This part closes the underside of a robot's swivelling wheel carrier and keeps the drive axle in it. Take x along the axle from the swivel's centre, and z from the floor, in mm.

The carrier's flat lower face is at z 12, on the axle's centre line. It is a 40 mm disc trimmed to 31.5 along x. Its 1.4 thick end walls hold the upper halves of the bearings: 3.2 for the 3 mm journal at +x, 4.2 for the 4 mm journal at -x. A bevel pinion 12.2 across turns on the axle between x 4 and 7. Two 5.5 bosses at (2.76, ±15.66) reach down to z 11.2 and take 2.6 mm screws.

A wheel begins at x 16 and a clutch collar at x -16.2. Stay at least 3 above the floor.

The robot's weight goes into the carrier. The cap takes the axle and wheels when the robot is lifted or dropped: 15 N. Hair and grit are about. 200,000 a year.

With only 15 N to hold, the cap can be a thin ABS moulding. What shapes it is the pinion, which hangs 6.1 below the parting face.

A plate 2.4 thick follows the carrier's outline. From it a half-round trough of 6.7 inside radius drops round the pinion with 0.6 to spare, and keeps hair off the teeth. Its 1.4 wall brings the lowest point to z 3.9, clear of the 3 mm limit.

The trough's end walls are also 1.4 thick and line up with the carrier's. Half-round seats of 3.2 and 4.2 in them complete the two bearings.

The carrier's bosses enter tapered recesses 0.8 deep and 5.7 wide at the bottom, which locate the cap before the screws go in. That leaves 1.6 of plate under each boss. Both screws lie 2.76 toward the pinion, so the cap cannot go on with its unequal bearings swapped.

It parts at the axle's plane, and every recess opens upward.

The model, in build123d:

```python
"""Turret cap."""

import functools
from math import cos, radians, sin, tan
from build123d import *

CUT = Mode.SUBTRACT
THIN = 1.4
DRAFT = 1.0
CLEAR_D = 2.9
BOSS_D = 5.5
WHEEL_D = 24
AXLE_Z = WHEEL_D / 2
SHAFT_D = 3
RUN = 0.2
CARRIER_R = 20
CARRIER_W = 31.5
CARRIER_SCREW_AT = (15.9, 80)
CAP_T = 2.4
BEVEL_M = 0.8
AXLE_TEETH = 14
BEVEL_D = BEVEL_M * (AXLE_TEETH + 1.25)
TROUGH_R = BEVEL_D / 2 + 0.6
COLLAR_SEAT_D = 4


def polar(r, angle):
    return r * cos(radians(angle)), r * sin(radians(angle))


def lean(height, angle=DRAFT):
    return height * tan(radians(angle))


def outline(*points, plane=Plane.XY):
    """A polygon; a third number rounds that corner."""
    with BuildSketch() as sketch:
        Polygon(*[p[:2] for p in points], align=None)
        for x, y, radius in (p for p in points if len(p) == 3 and p[2] > 0):
            fillet(sketch.vertices().sort_by_distance((x, y, 0))[0], radius)
    face = sketch.sketch.face()
    return plane * (face if face.normal_at().Z > 0 else -face)


def pad(w, h, r=0, at=(0, 0)):
    """A rectangle with round corners."""
    return outline(*[(at[0] + i * w / 2, at[1] + j * h / 2, r) for i, j in ((1, 1), (-1, 1), (-1, -1), (1, -1))])


def prism(face, z0, z1, draft=DRAFT, mode=Mode.ADD):
    """The face at z0, narrowing toward z1."""
    face = Pos(0, 0, z0) * face.face()
    solid = extrude(face if face.normal_at().Z > 0 else -face, abs(z1 - z0), taper=draft, mode=Mode.PRIVATE)
    add(solid if z1 > z0 else solid.mirror(Plane.XY.offset(z0)), mode=mode)


def pin(d, z0, z1, draft=0.0, mode=Mode.ADD):
    """A round boss or hole, d across at z0 and narrowing toward z1, at the current locations."""
    low, high = (d / 2, d / 2 - lean(abs(z1 - z0), draft))[:: 1 if z1 > z0 else -1]
    with Locations((0, 0, (z0 + z1) / 2)):
        Cone(low, high, abs(z1 - z0), mode=mode) if draft else Cylinder(low, abs(z1 - z0), mode=mode)


CARRIER_SCREWS = [polar(CARRIER_SCREW_AT[0], s * CARRIER_SCREW_AT[1]) for s in (1, -1)]


def carrier_outline(grow):
    with BuildSketch() as sketch:
        Circle(CARRIER_R + grow)
        Rectangle(CARRIER_W + 2 * grow, 50, mode=Mode.INTERSECT)
        fillet(sketch.vertices(), 2.5 + grow)
    return sketch.sketch


def axle_seat(grow=0.0):
    """For the axle's thin journal beside the pinion and its thick one beside the clutch."""
    with BuildPart() as seat:
        for d, side in ((SHAFT_D, 1), (COLLAR_SEAT_D, -1)):
            with Locations((side * CARRIER_W / 2, 0, AXLE_Z)):
                Cylinder((d + RUN) / 2 + grow, 8, rotation=(0, 90, 0))
    return seat.part


@functools.cache
def make_turret_cap():
    def trough(r, length):
        with BuildPart() as part:
            with Locations((0, 0, AXLE_Z)):
                Cylinder(r, CARRIER_W + 2, rotation=(0, 90, 0))
            prism(pad(length, 30), AXLE_Z, 0, mode=Mode.INTERSECT)
        return part.part

    with BuildPart() as cap:
        prism(carrier_outline(0), AXLE_Z, AXLE_Z - CAP_T)
        add(trough(TROUGH_R + THIN, CARRIER_W))
        add(trough(TROUGH_R, CARRIER_W - 2 * THIN), mode=CUT)
        with Locations(*CARRIER_SCREWS):
            pin(CLEAR_D, AXLE_Z - CAP_T, AXLE_Z, mode=CUT)
            pin(BOSS_D + 0.2, AXLE_Z - 0.8, AXLE_Z, -5, CUT)
        add(axle_seat(), mode=CUT)
    return cap.part


result = make_turret_cap()
```
